In a palletizing robot this lever turns on the shoulder axis and pulls the rod that moves the forearm. Widths count from the robot's middle plane. The reducer's output, 160 mm across, meets it at 106, with nine M10 screws on radius 64. From the other side a 95 mm bearing ring, at 64 to 82, must float against a 3.6 mm wave spring. The rod's pin stands 360 mm behind the axis; it has a 30 mm pilot and an M10 screw, and starts at 23. The rod pulls in the middle plane with up to 15.9 kN, reversing, and then leans 70° from square to the lever. Over a travel of 90°, two fixed 50 mm buffers at width 104 end the motion, below the lever and below the hub's front, with 31 kN each. The lever itself carries a third such buffer, 40 mm high, on an M10 stud at width 60. It meets a pad on the lower arm, 262 mm along the arm and 66 mm behind its centre line, once the lever has turned up by 66° from square to the arm. An 8 mm dowel on the screws' circle clocks the reducer's output, the reducer's grease goes in through the hub, and an 8 mm pin 148 mm behind the axis sets the lever to its zero. The hall is dusty. The yearly number is 400.

The rod pulls in the middle plane, while the lever's root lies between 60 and 106 mm from it. That twists the lever and bends it sideways, with 15.9 x 0.083 = 1.3 kN m in all. An open section would be soft in twist, so the lever is a closed box with 8 mm walls, cast round a core. Two holes in its inner face let the core out.

Toward the rod the box sinks almost to the 23 mm face, which keeps the overhung pin short. Ductile iron bears the reversing load and the blows of the buffers.

The hub has a radius of 88 mm at its face and about 76 mm behind it, where the nine screws engage 30 mm. The bearing's bore runs on 3.6 mm behind the ring, for the spring.

Round the hub lies a dished disc. It is cut open below, where the two fixed buffers stand, and a thick anvil at each end of the gap meets them face to face.

CAD program (build123d, mm):

```python
"""Crank, in side view with its lever level: X points ahead, Y up, and Z is the shoulder axis, along which the widths count."""

import math
from functools import cache
from build123d import *

CRANK = 360
DRAFT = 1.5
EDGE_BREAK = 0.5  # round the machined faces of castings
OUTPUT_SCREW_IN = 30
GREASE_PLUG, GREASE_SPARE, GREASE_WAY = (8, 1, 8), 3, 5  # DIN 906: thread, pitch, length; thread under its tip; bore of a passage
DRIVE_DOWEL = (8, 10)  # it clocks a reducer's output: diameter, depth of each of its two holes
PITCH = {3: 0.5, 4: 0.7, 5: 0.8, 6: 1, 8: 1.25, 10: 1.5, 16: 2}
AXIS_BUFFER_H = 40
AXIS_BUFFER_THREAD = 10
AXIS_BUFFER_STUD = 16
ANVIL_HALF = 26
CRANK_STOPS, CRANK_STOP_Z = [(-26, 180, 160, 62), (66, 336, 121, 0)], 104
ZERO_D = 8
CRANK_ZERO = (-148, 0)
OUTPUT_D = 160
OUTPUT_FACE = 106
OUTPUT_BOLTS = (64, 9, 0)
ARM_BOLTS = (*OUTPUT_BOLTS[:2], -90)
OUTPUT_GREASE, OUTPUT_DOWEL, FAR_OUTPUT_TURN = 100, 260, 40  # angles on the output; the last serves the lower arm's reducer, not this part
EYE_W = 42
EYE_GAP = 2
CRANK_PIN_PILOT = (30, 16)
PIN_PILOT_D = 22
PIN_PILOT_L = 10
CRANK_R, CRANK_OUT, CRANK_RIM, CRANK_IN, CRANK_WALL, HUB_R, HUB_FACE = 138, 106, 88, 62, 8, 88, 110
CRANK_BEARING, CRANK_BEARING_Z = (60, 95, 18), 64  # 6012-2RS
CRANK_HOLE_R = 41
CRANK_FLOAT = 3.6
LEVER_ROOT, LEVER_BELLY, LEVER_END_R = (-50, -39, 46), (-268, -72), 35  # the root: x, and its two edges
LEVER_OUTER, LEVER_INNER = [(-205, CRANK_OUT), (-345, 72)], [(-68, 68), (-96, 60), (-195, 60), (-285, 27)]  # the knees of its two faces
LEVER_ROOM, LEVER_HOLES, LEVER_HOLE_D = (-80, -336), [(-122, -6), (-308, -22)], 20  # the hollow's ends, and the holes that its core leaves
CRANK_PIN_FACE = EYE_W / 2 + EYE_GAP
CRANK_PORT = (76, 78)
CRANK_BOSS = 66
RIM_BOSS = (135, 1, 70)
CRANK_PAD = (262, 66, 60)
FOLD_ANGLE = 66


def circle_of(bolts):
    """The places of a bolt circle (radius, count, first angle)."""
    r, count, first = bolts
    return [(r * math.cos(math.radians(first + 360 * k / count)), r * math.sin(math.radians(first + 360 * k / count))) for k in range(count)]


def outline(points):
    """A face through (x, y) or (x, y, corner radius)."""
    with BuildSketch() as sketch:
        turn = sum(a[0] * b[1] - b[0] * a[1] for a, b in zip(points, points[1:] + points[:1]))
        Polygon(*[p[:2] for p in points[::1 if turn > 0 else -1]], align=None)
        for p in points:
            if len(p) > 2 and p[2]:
                fillet(sketch.vertices().sort_by_distance((p[0], p[1], 0))[0], p[2])
    return sketch.sketch


def block_face(x0, x1, y0, y1, r=0):
    return outline([(x0, y0, r), (x1, y0, r), (x1, y1, r), (x0, y1, r)])


def prism(face, z0, z1, draft=DRAFT, edge=0, at=Plane.XY):
    """The face, at its size on z0, drawn to z1 with draft; edge rounds the far rim."""
    with BuildPart() as part:
        extrude(face.moved(Pos(0, 0, z0)), amount=abs(z1 - z0), dir=(0, 0, math.copysign(1, z1 - z0)), taper=draft)
        if edge:
            fillet(part.faces().sort_by(Axis.Z)[-1 if z1 > z0 else 0].edges(), edge)
    return at.location * part.part


def round_body(points, x=0, y=0):
    """A cast body of revolution about Z through (r, z) or (r, z, corner radius)."""
    with BuildPart() as part:
        revolve(Plane.XZ * outline(points), Axis.Z)
    return Pos(x, y) * part.part


def boss(r, z0, z1, x=0, y=0, edge=0, draft=DRAFT):
    """A round boss of radius r at z0, with draft toward z1."""
    return round_body([(0, z0), (r, z0), (r - abs(z1 - z0) * math.tan(math.radians(draft)), z1, edge), (0, z1)], x, y)


def bores(d, z0, z1, places=((0, 0),), at=Plane.XY):
    """Cylinders from z0 to z1, one at each place."""
    return [Solid.make_cylinder(d / 2, abs(z1 - z0), Plane((x, y, min(z0, z1)))).moved(at.location) for x, y in places]


def lead_in(d, z, way, places=((0, 0),), size=0.5, at=Plane.XY):
    """The chamfer at the mouth of a bore that runs from z along way."""
    return [Solid.make_cone(d / 2 + size, d / 2 - size, 2 * size, Plane((x, y, z), z_dir=(0, 0, way))).moved(at.location) for x, y in places]


def drafted(r, run):
    """What is left of a cast radius after that run of draft."""
    return r - run * math.tan(math.radians(DRAFT))


def land(face, z, way, at=Plane.XY):
    """A machined face at the height z that looks along way: its outline, and its normal."""
    return face.face().outer_wire().moved(at.location * Pos(0, 0, z)), at.z_dir * way


def round_land(r, z, way, x=0, y=0, at=Plane.XY):
    return land(Face(Wire.make_circle(r, Plane((x, y, 0)))), z, way, at)


def boss_land(r, z0, z1, x=0, y=0):
    return round_land(drafted(r, abs(z1 - z0)), z1, math.copysign(1, z1 - z0), x, y)


def edge_breaks(lands):
    """The chamfers round machined faces."""
    rings = []
    for rim, normal in lands:
        at = Plane(rim @ 0, z_dir=Face(rim).normal_at())
        wide, up = Face(at.to_local_coords(rim).offset_2d(EDGE_BREAK)), EDGE_BREAK * at.z_dir.dot(normal)
        rings.append(prism(wide, -1.5 * up, up, 0, at=at) - prism(wide, -2 * up, 2 * up, 45, at=at))
    return rings


def grease_port(mouth, depth, plug=GREASE_PLUG):
    """The thread of a grease plug, drilled on to that depth behind the plane of its mouth."""
    d, pitch, length = plug
    core, thread = (d - pitch) / 2, -length - GREASE_SPARE
    return [mouth.location * round_body([(0, 1), (d / 2, 1), (d / 2, thread), (core, thread), (core, -depth), (0, -depth - core * math.tan(math.radians(31)))])]


def tap_depth(d, engaged):
    """How deep the thread and the tap drill go under a screw that enters so far."""
    return engaged + 2 * PITCH[d], engaged + 4 * PITCH[d]


def tapped(d, z, way, engaged, places=((0, 0),), at=Plane.XY):
    """Blind threads from the face z along way, with the tap drill's hole and point under them."""
    thread, drilled = tap_depth(d, engaged)
    core = (d - PITCH[d]) / 2
    hole = round_body([(0, 0), (d / 2, 0), (d / 2, thread), (core, thread), (core, drilled), (0, drilled + core * math.tan(math.radians(20)))])
    return [hole.moved(at.location * Plane((x, y, z), z_dir=(0, 0, way)).location) for x, y in places]


def cut(*tools):
    """Gathers the cutters of one feature."""
    return [solid for tool in tools for solid in (tool if isinstance(tool, list) else [tool])]


def radial(angle, z, r=0):
    """A plane whose normal points outward at that angle and height, r from the axis."""
    return Plane((0, 0, z), x_dir=(0, 0, 1), z_dir=(math.cos(math.radians(angle)), math.sin(math.radians(angle)), 0)).offset(r)


def anvil(stop):
    """The middle of the face of arm or crank that meets a buffer, with Y toward the buffer."""
    angle, direction, out, left = stop
    return Rot(0, 0, direction) * Pos(out, left) * Rot(0, 0, 180 * (angle > 0))


PIN_SCREW_IN = 33


def pin_seat(x, y, face, way, through=None, size=(PIN_PILOT_D, PIN_PILOT_L)):
    """The seat of a pin: pilot bore and M10 thread, from the face along way; blind, or through to that level."""
    d, length = size
    thread = tapped(10, face, way, PIN_SCREW_IN, [(x, y)]) if through is None else bores(10, face, through, [(x, y)])
    return cut(bores(d, face, face + way * (length + 1), [(x, y)]), lead_in(d, face, way, [(x, y)]), thread)


def output_place(angle, far=False):
    """Where that angle of a reducer's output lies on the crank, or on the lower arm, which faces it from the other side."""
    return OUTPUT_BOLTS[0], 1, ARM_BOLTS[2] - angle - FAR_OUTPUT_TURN if far else angle


CRANK_INLET = radial(OUTPUT_GREASE, *CRANK_PORT[::-1])
ON_FOLDED_ARM = Rot(0, 0, 90 + FOLD_ANGLE)
FOLD_SEAT = Plane(ON_FOLDED_ARM * Pos(*CRANK_PAD) * Pos(0, AXIS_BUFFER_H) * Rot(90 + DRAFT, 0, 0))
FOLD_BOSS_L = AXIS_BUFFER_STUD + 2
CRANK_HUB, CRANK_PIN_BOSS, CRANK_SEAT_R = (HUB_R, CRANK_OUT, HUB_FACE), (25, LEVER_INNER[1][1] + 1, CRANK_PIN_FACE, -CRANK), 61


def lever(wall=0):
    """The crank's lever; with wall, the room inside."""
    (root, low, high), (x, y, z) = LEVER_ROOT, CRANK_PAD
    flank = y + AXIS_BUFFER_H - (CRANK_OUT - z) * math.tan(math.radians(DRAFT))
    notch, knee = (tuple((ON_FOLDED_ARM * Pos(x + along, flank)).position)[:2] for along in (-ANVIL_HALF - 9, ANVIL_HALF + 4))
    over, under = ((dx - CRANK, dy) for angle in (72, 250) for dx, dy in circle_of((LEVER_END_R, 1, angle)))
    with BuildSketch() as plan:
        add(outline([(root, high), (*notch, 24), (*knee, 40), over, under, (*LEVER_BELLY, 80), (root, low)]))
        if wall:
            offset(amount=-wall)
            add(block_face(*LEVER_ROOM, -CRANK_R, CRANK_R), mode=Mode.INTERSECT)
        else:
            with Locations((-CRANK, 0)):
                Circle(LEVER_END_R + 0.5)
    tip = -CRANK - 2 * LEVER_END_R
    outer, inner = ([(0, knees[0][1] + inset), *((x, z + inset, 60) for x, z in knees), (tip, knees[-1][1] + inset)]
                    for knees, inset in ((LEVER_OUTER, -wall), (LEVER_INNER, wall)))
    return prism(plan.sketch, CRANK_OUT, CRANK_PIN_FACE) & prism(outline(outer + inner[::-1]), -CRANK_R, CRANK_R, 0, at=Plane.XZ)


@cache
def crank_room():
    """The lever's hollow, with the holes in its inner face."""
    return lever(CRANK_WALL) - bores(22, 0, -FOLD_BOSS_L, at=FOLD_SEAT)[0] + [boss(LEVER_HOLE_D / 2 + 1, CRANK_IN + 8, 0, x, y) for x, y in LEVER_HOLES]


@cache
def crank_skin():
    """A dished disc, and a closed lever against the twist of its overhung pin."""
    with BuildPart() as part:
        add([boss(CRANK_R, CRANK_OUT - EDGE_BREAK, CRANK_RIM, edge=2), boss(CRANK_R, CRANK_OUT - EDGE_BREAK, CRANK_OUT, draft=45)])
        add(boss(CRANK_R - CRANK_WALL - 2, CRANK_RIM - 1, CRANK_OUT - CRANK_WALL, edge=3, draft=5), mode=Mode.SUBTRACT)
        # the disc is open below, where the two fixed buffers stand between two anvils
        gap = [(0, 0), *(circle_of((2 * CRANK_R, 1, angle))[0] for angle in (CRANK_STOPS[0][1], 260, CRANK_STOPS[1][1] + 3))]
        add(prism(outline(gap), CRANK_IN, HUB_FACE, 0), mode=Mode.SUBTRACT)
        add(lever())
        for stop in CRANK_STOPS:
            face = anvil(stop) * outline([(-24, 0, 2), (24, 0, 2), (24, -20, 10), (-24, -20, 10)])
            add([prism(face, CRANK_OUT, CRANK_STOP_Z + way * 24, 1.1) for way in (1, -1)])
        add(prism(anvil(CRANK_STOPS[1]) * outline([(0, -2), (56, -2), (56, -24), (0, -16)]), CRANK_OUT, CRANK_RIM - 4))
        add([boss(*CRANK_HUB), boss(HUB_R, CRANK_OUT, CRANK_OUT - CRANK_WALL)])
        add(round_body([(0, CRANK_OUT - 1), (CRANK_PORT[0] + 0.8, CRANK_OUT - 1), (CRANK_PORT[0] - 0.4, CRANK_BOSS, 4),
                        (CRANK_SEAT_R + 0.5, CRANK_BOSS), (CRANK_SEAT_R, CRANK_IN), (0, CRANK_IN)]))
        add(boss(9, CRANK_OUT, CRANK_RIM, *circle_of(RIM_BOSS)[0], edge=2))
        add(boss(*CRANK_PIN_BOSS))
        add(boss(CRANK_HOLE_R, CRANK_IN - 1, CRANK_OUT + 0.1), mode=Mode.SUBTRACT)
    return part.part


def crank_lands():
    return [boss_land(*CRANK_HUB), boss_land(*CRANK_PIN_BOSS), round_land(CRANK_SEAT_R, CRANK_IN, -1)]


with BuildPart() as part:
    add(crank_skin())
    add(crank_room(), mode=Mode.SUBTRACT)
    add(edge_breaks(crank_lands()), mode=Mode.SUBTRACT)
    add(cut(bores(OUTPUT_D, OUTPUT_FACE, HUB_FACE + 1), lead_in(OUTPUT_D, HUB_FACE, -1),
            tapped(10, OUTPUT_FACE, -1, OUTPUT_SCREW_IN, circle_of(OUTPUT_BOLTS))), mode=Mode.SUBTRACT)
    add(cut(bores(CRANK_BEARING[1], CRANK_IN - 1, CRANK_BEARING_Z + CRANK_BEARING[2] + CRANK_FLOAT), lead_in(CRANK_BEARING[1], CRANK_IN, 1)),
        mode=Mode.SUBTRACT)
    add(pin_seat(-CRANK, 0, CRANK_PIN_FACE, 1, size=CRANK_PIN_PILOT), mode=Mode.SUBTRACT)
    add(cut(bores(DRIVE_DOWEL[0], OUTPUT_FACE - DRIVE_DOWEL[1], HUB_FACE, circle_of(output_place(OUTPUT_DOWEL))),
            bores(ZERO_D, CRANK_OUT - CRANK_WALL - 1, CRANK_OUT + 1, [CRANK_ZERO])), mode=Mode.SUBTRACT)
    add(cut(bores(GREASE_WAY, CRANK_PORT[1], HUB_FACE, circle_of(output_place(OUTPUT_GREASE))),
            grease_port(CRANK_INLET, CRANK_PORT[0] - OUTPUT_BOLTS[0] + 3)), mode=Mode.SUBTRACT)
    add(bores(AXIS_BUFFER_THREAD, 1, -FOLD_BOSS_L - 1, at=FOLD_SEAT), mode=Mode.SUBTRACT)

result = part.part
```
